Shafts in a construction-kit robot must be kept from sliding endways where only a 4 mm space is left between neighbouring pieces. The collar for this sits on a cross axle, 4.8 mm over the tips with 1.8 mm arms, and turns against the face of a 7.6 mm wide beam, whose hole mouth is a recess 5.6 mm across. It has to hold a wheel's side force of 2.7 N by its own grip, yet move by hand. Parallel shafts can lie 8 mm away with collars of their own. Each robot has 35, so 3.5 million are needed a year.

The 5.6 mm recess and the 8 mm shaft spacing bracket the diameter. At 7.3 mm the flange bears on the beam beside the recess, stays within the beam's width, and clears a collar on the next shaft by 0.7 mm.

The length is 3.8 mm, 0.1 mm free at each end of the space. Between two 0.8 mm flanges the body narrows to a 6.2 mm waist, which gives fingernails a hold and leaves 0.7 mm of wall over the axle's tips. The cross hole is tightest at this waist, 0.02 mm under the axle, so the thin wall can stretch.

Nylon stands repeated stretching and runs dry against the beam. At millions a year it is injection moulded lying down; two slides meet at the waist and form the hole.

CAD program (OpenSCAD, mm):

```openscad
// Half bush.

$fn = 96;

PITCH = 8;
GRIP_DRAFT = 0.6;
PLAY = 0.1;  // free at each end of the half pitch that the bush fills
AXLE = 4.8;
AXLE_ARM = 1.8;
AXLE_GRIP = 0.02;
BUSH = 7.3;
BUSH_WAIST = 6.2;
BUSH_FLANGE = 1.1;

length = PITCH / 2;
end = length / 2 - PLAY;
flange = min(BUSH_FLANGE, length / 5);

// A (radius, z) half profile and its mirror image below z = 0.
function both_ways(points) = [
    each points,
    for (i = [len(points) - 1 : -1 : 0])
        if (points[i][1] != 0) [points[i][0], -points[i][1]]
];

// Half the section of a hole that is narrowest at z = 0.
module grip_profile(size, depth) {
    r = size / 2;
    polygon(both_ways([[r, 0], [r + depth * tan(GRIP_DRAFT), depth], [0, depth]]));
}

module arm(grip, depth) {
    rotate([90, 0, 0])
        linear_extrude(AXLE + 1, center = true)
            union() {
                grip_profile(AXLE_ARM - grip, depth);
                mirror([1, 0]) grip_profile(AXLE_ARM - grip, depth);
            }
}

// A cross hole that grips at z = 0 and opens toward both mouths.
module axle_hole(depth = PITCH / 2, grip = AXLE_GRIP) {
    intersection() {
        union() {
            arm(grip, depth);
            rotate([0, 0, 90]) arm(grip, depth);
        }
        rotate_extrude() grip_profile(AXLE - grip, depth);
    }
}

// The bush lies along x.
rotate([90, 0, 90])
    difference() {
        rotate_extrude()
            polygon(both_ways([
                [BUSH_WAIST / 2, end - flange - 0.5],
                [BUSH / 2, end - flange],
                [BUSH / 2, end],
                [0, end]
            ]));
        axle_hole();
    }
```
